Design the shaft, 500 a year, that carries an 8.9 kg pump rotor in magnetic bearings at 27,000 rpm; sizes are in millimetres, heights from the pump's underside. The rotor seats at 291 with a Ø20.015 pilot 12 long (root radius 3) and eight M5 bolts on Ø40 entering 5.8, and corrosive exhaust, which stands under the rotor, must not leak up past them into the inlet vacuum; from below follow a laminated ring bored Ø33 (212 to 256), spacers and a magnet bored Ø32 (152 to 212), a laminated ring bored Ø31 (108 to 152) and its M30 x 1.5 nut, then a thrust disc bored Ø14 (69.6 to 80.8) and its M12 x 1 nut. When current fails, the shaft must land after 0.15 sideways or 0.2 downward on dry ball bearings, one bored Ø45 at 262.1 to 274.1 and two bored Ø20 at 81 to 95.

Landings hit the journals and every ring needs a true seat, so the shaft is turned from 42CrMo4, hardened, ground, nickel plated and balanced.

All rings come on from below, so the seats step up: 31.045, 31.98 and 33.045 mm. Each laminated ring slides freely until it reaches its own seat, where 0.045 mm of interference holds it. A shoulder at 256 mm height stops the stack. In a plain corner a grinding wheel leaves a radius, which would hold the square-edged upper ring off the shoulder. An undercut 2.5 mm wide, 0.3 mm deep into the seat and 0.2 mm into the shoulder (DIN 509 F 0.6 x 0.3) keeps this corner clear.

Journals of 44.7 and 19.7 mm give the 0.15 mm sideways clearance. A 23.4 mm shoulder stands 0.2 mm above the lower bearings and takes the fall.

The top flange is 60 mm across and 12 mm thick. Its M5 holes are drilled 9 mm deep and stay blind, and an O-ring in the groove round them stops exhaust from under the rotor, which would otherwise cross the joint and go up the bolt holes to the inlet. The 20 mm socket is 14 mm deep, so the pilot never bottoms, and its mouth opens to 26 mm to clear the pilot's root radius.

The model, in build123d:

```python
"""Shaft."""

from math import cos, radians, sin, tan
from build123d import *

PORT_SEAL_W = 2.6
PORT_SEAL_H = 1.5
WEB_Z = 291
ROTOR_BOLT_R = 20
ROTOR_BOLT_COUNT = 8
PILOT_R, PILOT_L, PILOT_FILLET = 10, 12, 3  # the rotor's pilot stands in the shaft, and tightens with speed and heat
TARGET_SHRINK = 0.045
ROTOR_SEAL_R = 24.5
MAGNET_GAP = 0.4
TOUCH_GAP = 0.15
TOUCH_END_GAP = 0.2
MOTOR_H = 30
UPPER_TOUCH, LOWER_TOUCH = (22.5, 34, 12), (10, 16, 7)  # radii and width: sizes 6909 and 6804
TOUCH_Z = 81
LANDING_R = 11.7
TOUCH_TOP_Z = TOUCH_Z + 2 * LOWER_TOUCH[2]
TARGET_SEAT_R, SHAFT_R, UPPER_SEAT_R = 15.5, 16, 16.5  # stepped, so that each ring is tight on its own seat only
SEAT_Z = 108
TARGET_H = 44
SHAFT_SPACER_H = 15
SEAT_TOP_Z = SEAT_Z + 2 * (TARGET_H + SHAFT_SPACER_H) + MOTOR_H
UPPER_POLE_Z = 78
DISC_T = 8
DISC_Z = UPPER_POLE_Z - MAGNET_GAP - DISC_T
SHAFT_FLANGE_R = 30
SHAFT_FLANGE_Z = 279
DISC_SEAT_R = 7
NUT_THREAD, LOCK_THREAD = (12, 1, DISC_Z - 12, DISC_Z + 0.5), (30, 1.5, SEAT_Z - 8, SEAT_Z + 1)
UP = (0, 0, 1)
DOWN = (0, 0, -1)


def polar(r, angle, z=0):
    return r * cos(radians(angle)), r * sin(radians(angle)), z


def circle(r, count, z, start=0):
    return [polar(r, start + 360 * i / count, z) for i in range(count)]


def plain(places, along, d, depth, **more):
    return dict(holes=places, along=along, d=d, depth=depth, **more)


def tapped(places, along, size, length, depth=None, pitch=None, **more):
    pitch = pitch or {3: 0.5, 4: 0.7, 5: 0.8, 6: 1, 8: 1.25, 10: 1.5, 12: 1.75}[size]
    return plain(places, along, round(size - pitch, 1), depth or length + 3 * pitch,
                 tap=size, tap_depth=length, pitch=pitch, **more)


def section(points):
    """Half section about z. A point is (r, z), (r, z, chamfer) or (r, z, 0, radius)."""
    with BuildSketch() as sketch:
        Polygon(*[p[:2] for p in points], align=None)
        for r, z, *size in points:
            if any(size):
                corner = sketch.vertices().sort_by_distance((r, z))[0]
                (chamfer if size[0] else fillet)(corner, size[-1])
    return Plane.XZ * sketch.sketch


def drill(*patterns):
    """Cuts hole patterns into the part being built; threads stand at their major diameter."""
    for h in patterns:
        r, depth = h["d"] / 2, h["depth"]
        mouth, start = h.get("tap", h["d"]) / 2, h.get("counterbore", (0, 0))
        shape = [(0, 0), (start[0] / 2, 0), (start[0] / 2, start[1])] if start[0] else [(0, 0)]
        shape += [(mouth, start[1])]
        if h.get("tap_depth", depth) < depth:
            shape += [(mouth, h["tap_depth"]), (r, h["tap_depth"]), (r, depth)]
        else:
            shape += [(mouth, depth)]
        hole = revolve(section(shape + [(0, depth + r / tan(radians(59)))]), Axis.Z, mode=Mode.PRIVATE)
        with Locations(*[Plane(p, z_dir=h["along"]) for p in h["holes"]]):
            add(hole, mode=Mode.SUBTRACT)


def threaded(d, pitch, start, end):
    """An outside thread from its chamfer to the back of its relief."""
    root = d / 2 - 0.7 * pitch
    return [(d / 2, start, 0.7 * pitch), (d / 2, end), (root, end), (root, end + 2 * pitch)]


def undercut(r, z, stock=0):
    """DIN 509 F 0.6 x 0.3, where a ground seat meets the shoulder above it. Its radius leaves 0.2 of the 0.29."""
    root = r - stock - 0.3
    return [(r, z - 2.5), (root, z - 1.38), (root, z + stock + 0.29, 0, 0.6), (r + 1.8, z)]


def shaft_grinds(stock=0):
    """Ground in one holding: disc seat, lower journal and their shoulders; the three stepped seats and the upper journal."""
    disc, lower, middle, upper = (r + stock for r in (DISC_SEAT_R - 0.005, TARGET_SEAT_R + TARGET_SHRINK / 2, SHAFT_R - 0.01,
                                                      UPPER_SEAT_R + TARGET_SHRINK / 2))
    low, high = (touch[0] - TOUCH_GAP + stock for touch in (LOWER_TOUCH, UPPER_TOUCH))
    under, over, first, second, top = (z - stock for z in (TOUCH_Z - TOUCH_END_GAP, TOUCH_TOP_Z + TOUCH_END_GAP,
                                                           SEAT_Z + TARGET_H + 1, SEAT_TOP_Z - TARGET_H + 1, SEAT_TOP_Z))
    return ([(disc, threaded(*NUT_THREAD)[-1][1]), (disc, under), (low, under), (low, over), (LANDING_R, over)],
            [(lower, threaded(*LOCK_THREAD)[-1][1] + 1.5 + 3 * stock), (lower, first), (middle, first + 2), (middle, second),
             (upper, second + 2), *undercut(upper, top, stock), (high, top), (high, SHAFT_FLANGE_Z)])


def shaft_profile(stock=0):
    """From the foot: M12 x 1, disc seat, lower journal, M30 x 1.5, seats, upper journal, flange."""
    foot, lock, (journal, seats) = threaded(*NUT_THREAD), threaded(*LOCK_THREAD), shaft_grinds(stock)
    return [(0, foot[0][1]), *foot, *journal, (LANDING_R, lock[0][1]), *lock, (lock[0][0], lock[-1][1]), *seats,
            (SHAFT_FLANGE_R, SHAFT_FLANGE_Z, 0.5), (SHAFT_FLANGE_R, WEB_Z + stock, 0.5 + stock), (0, WEB_Z + stock)]


SHAFT_TAPS = tapped(circle(ROTOR_BOLT_R, ROTOR_BOLT_COUNT, WEB_Z), DOWN, 5, 7.5, 9)
PILOT_SEAT = plain([(0, 0, WEB_Z)], DOWN, 2 * PILOT_R, PILOT_L + 2, counterbore=(2 * (PILOT_R + PILOT_FILLET), PILOT_FILLET))


def cut_ring(inner, outer, z, height):
    extrude(Pos(0, 0, z) * Face(Wire.make_circle(outer), [Wire.make_circle(inner)]), height, dir=UP, mode=Mode.SUBTRACT)


with BuildPart() as shaft:
    revolve(section(shaft_profile()), Axis.Z)
    cut_ring(ROTOR_SEAL_R, ROTOR_SEAL_R + PORT_SEAL_W, WEB_Z - PORT_SEAL_H, PORT_SEAL_H)
    drill(SHAFT_TAPS, PILOT_SEAT)

result = shaft.part
```
